Turning at 3,000 rpm under a brush mower, this piece carries two free-swinging knives on a hub with a 50 mm spigot, a 98 mm flange and four M10 threads on a 74 mm circle. The knives hang opposite each other, 195 mm from the axis, on bushes with 18 mm spigots and a small radius at the spigot's root; each pulls outward with 8.5 kN, its bush, screw and nut included, and a lock nut with a 26 mm flange clamps each bush from above. A 16 N m brake must stop the cutter in 4.5 s, and all else that turns has 0.08 kg m²; stones and stumps strike it, and 500 are needed a year.

The brake sets the weight: 16 × 4.5 / 314 = 0.229 kg m² in all leaves 0.149 for this piece. A plain 440 x 6 mm steel disc has 0.173, so it's too heavy. Six windows of 110 mm on a 135 mm radius take off 0.053 and bring it to 0.12.

They stand at 30 degrees to the knives, so a 25 mm spoke lies behind each one. If that spoke alone took the pull, it would see 8,500 / (25 × 6) = 57 N/mm². The rim leaves 16 mm outside each knife hole. S355 plate is tough enough to dent rather than crack on a stump.

The laser cuts the shape. Then the 50 mm bore is machined true to the rim, since 0.1 mm of error on 4.4 kg would shake with 43 N, and the 18 mm holes are reamed from that bore. They are countersunk below for the bushes' root radius. Two 6.6 mm holes hold the disc for this work. Paint stays off the clamped faces.

The model, in build123d:

```python
"""Cutter disc."""

from functools import cache
from math import cos, dist, radians, sin
from build123d import *

CLEAR = {3: 3.4, 4: 4.5, 5: 5.5, 6: 6.6, 8: 9, 10: 11, 12: 13}  # clearance holes


def polar(centre, radius, angle):
    return centre[0] + radius * cos(radians(angle)), centre[1] + radius * sin(radians(angle))


def circle_of(radius, count, first=0):
    return [polar((0, 0), radius, first + 360 * k / count) for k in range(count)]


KNIFE_AT = 195
DISC_D = 440
DISC_T = 6
DISC_BOLTS = circle_of(37, 4, 45)
DISC_WINDOWS, DISC_WINDOW = circle_of(135, 6, 30), 110  # they lighten it, so that the brake stops it in 4 s
BUSH_SPIGOT = 18
HUB_SPIGOT = 50


def holes(plane, points, d, reach=50):
    """Round holes, reach deep to both sides of the plane."""
    with Locations(*(plane.location * Pos(*p) for p in points)):
        Cylinder(d / 2, 2 * reach, mode=Mode.SUBTRACT)


def turned(profile, plane=Plane.XY, mode=Mode.ADD):
    """A (radius, height) profile, revolved about the plane's normal."""
    with BuildSketch(Plane(plane.origin, plane.x_dir, -plane.y_dir)) as sketch:
        Polygon(*profile, align=None)
    revolve(sketch.sketch, Axis(plane.origin, plane.z_dir), mode=mode)


def rod(a, b, d, mode=Mode.ADD):
    add(Solid.make_cylinder(d / 2, dist(a, b), Plane(a, z_dir=Vector(b) - Vector(a))), mode=mode)


KNIVES, DISC_CLAMPS, DISC_SINK = circle_of(KNIFE_AT, 2), circle_of(70, 2), BUSH_SPIGOT + 1.2


@cache
def make_cutter_disc():
    with BuildPart() as part:
        rod((0, 0, 0), (0, 0, DISC_T), DISC_D)
        holes(Plane.XY, [(0, 0)], HUB_SPIGOT)  # H7, so that the disc runs true
        holes(Plane.XY, DISC_BOLTS, CLEAR[10])
        holes(Plane.XY, KNIVES, BUSH_SPIGOT)  # H7
        for p in KNIVES:  # room for the radius at the spigot's root
            turned([(0, 0), (DISC_SINK / 2, 0), (0, DISC_SINK / 2)], Plane((*p, 0)), Mode.SUBTRACT)
        holes(Plane.XY, DISC_CLAMPS, CLEAR[6])  # tooling holes
        holes(Plane.XY, DISC_WINDOWS, DISC_WINDOW)
    return part.part


result = make_cutter_disc()
```
